The finger piece of a spring latch on the front of a power supply.
- It sits for good on a steel strip 0.5 thick and 12 wide. Taking the strip's mid-plane as x = 0 and the front panel as y = 0 (negative toward the user), the strip is straight from y −7.5 to its end at y −16.5, with a 3 mm hole at y −13.25.
- A finger pushes it toward −x with up to 15 N; it travels about 9 mm and springs back.
- A mains inlet beside it stands 3 mm out of the panel, and the tab must pass in front of that.
- It may not reach beyond x = +4.5, the side of the case.
- It is beside a mains plug, in exhaust air of up to 70 °C, and must not feed a flame.
- The moulding shop has no side cores.
- 60,000 are needed each year.

A tab pressed onto thin strip could work loose, so I mould it over the strip in flame-retardant PC-ABS. The plastic fills the 3 mm hole and keys itself there.

The strip lies in the parting face, and the two mould halves open to either side of it. That allows a core from each side without slides. The cores leave rim walls of about 1.6 mm and a 3.5 mm web, which puts 1.5 mm of plastic on each face of the steel. Outside and cores have 1° of draft.

The tab is 11.5 mm long and 13.5 high, so it covers the strip's edges by 0.75 mm and its end by 2.5. It reaches 5.7 mm toward the inlet and 4.5 toward the finger, up to the side of the case. At rest its rear is at y −7.5, 4.5 mm ahead of the inlet, which leaves room for the swing. The two front corners are chamfered by 0.8 mm.

The model, in FreeCAD:

```python
"""Latch tab. Moulded over the latch's stem, and cored from both sides.

Here x runs from the left side of the case, so the strip's mid-plane is at x = 90.5 and the case's right side at 95.
"""

import math
import FreeCAD as App
import Part
from FreeCAD import Vector

W = 95
DRAFT = 1
LEAF_T = 0.5  # spring strip
STEM_W = 12
STEM_X, STEM_TIP, STEM_HOLE = 90.5, -16.5, 3
TAB_LEFT, TAB_REAR, TAB_FRONT, TAB_H, TAB_WALL, TAB_WEB = 84.8, -7.5, -19, 13.5, 1.6, 3.5  # the web between its two cores

middle = (TAB_REAR + TAB_FRONT) / 2
length = TAB_REAR - TAB_FRONT
slope = math.tan(math.radians(DRAFT))


def make_stem():
    """The end of the latch's stem, which carries the tab and runs out through its rear."""
    left = STEM_X - LEAF_T / 2
    stem = Part.makeBox(LEAF_T, TAB_REAR - STEM_TIP + 1, STEM_W, Vector(left, STEM_TIP, -STEM_W / 2))
    corners = [e for e in stem.Edges if e.BoundBox.YMax < STEM_TIP + 0.1 and e.BoundBox.ZLength < 0.1]
    stem = stem.makeFillet(2, corners)
    hole = Part.makeCylinder(STEM_HOLE / 2, LEAF_T, Vector(left, middle, 0), Vector(1, 0, 0))
    return stem.cut(hole)  # keys the tab


def body_outline(at, inset):
    """The tab's outline at x = at, with every side moved in by inset."""
    x, y = length / 2 - inset, TAB_H / 2 - inset
    c = 0.8 - inset * (2 - math.sqrt(2))
    points = [(x, -y), (x, y), (c - x, y), (-x, y - c), (-x, c - y), (c - x, -y), (x, -y)]
    return Part.makePolygon([Vector(at, middle + u, v) for u, v in points])


def core_outline(at, inset):
    """The core's outline at x = at, with every side moved in by inset."""
    r = 1
    x, y = length / 2 - TAB_WALL - r, TAB_H / 2 - TAB_WALL - r  # centres of the corners
    r -= inset
    k = r * math.sqrt(0.5)

    def p(u, v):
        return Vector(at, middle + u, v)

    return Part.Wire([
        Part.LineSegment(p(-x, -y - r), p(x, -y - r)).toShape(),
        Part.Arc(p(x, -y - r), p(x + k, -y - k), p(x + r, -y)).toShape(),
        Part.LineSegment(p(x + r, -y), p(x + r, y)).toShape(),
        Part.Arc(p(x + r, y), p(x + k, y + k), p(x, y + r)).toShape(),
        Part.LineSegment(p(x, y + r), p(-x, y + r)).toShape(),
        Part.Arc(p(-x, y + r), p(-x - k, y + k), p(-x - r, y)).toShape(),
        Part.LineSegment(p(-x - r, y), p(-x - r, -y)).toShape(),
        Part.Arc(p(-x - r, -y), p(-x - k, -y - k), p(-x, -y - r)).toShape(),
    ])


def make_half(side):
    """The tab from the middle of the stem out to one side, with its core."""
    way = math.copysign(1, side - STEM_X)
    body = Part.makeLoft(
        [body_outline(STEM_X, 0), body_outline(side, abs(side - STEM_X) * slope)], True, True
    )
    web = STEM_X + way * TAB_WEB / 2
    core = Part.makeLoft(
        [core_outline(side, 0), core_outline(web, abs(side - web) * slope)], True, True
    )
    return body.cut(core)


tab = make_half(TAB_LEFT).fuse(make_half(W)).cut(make_stem())

result = tab
Part.show(result)
```
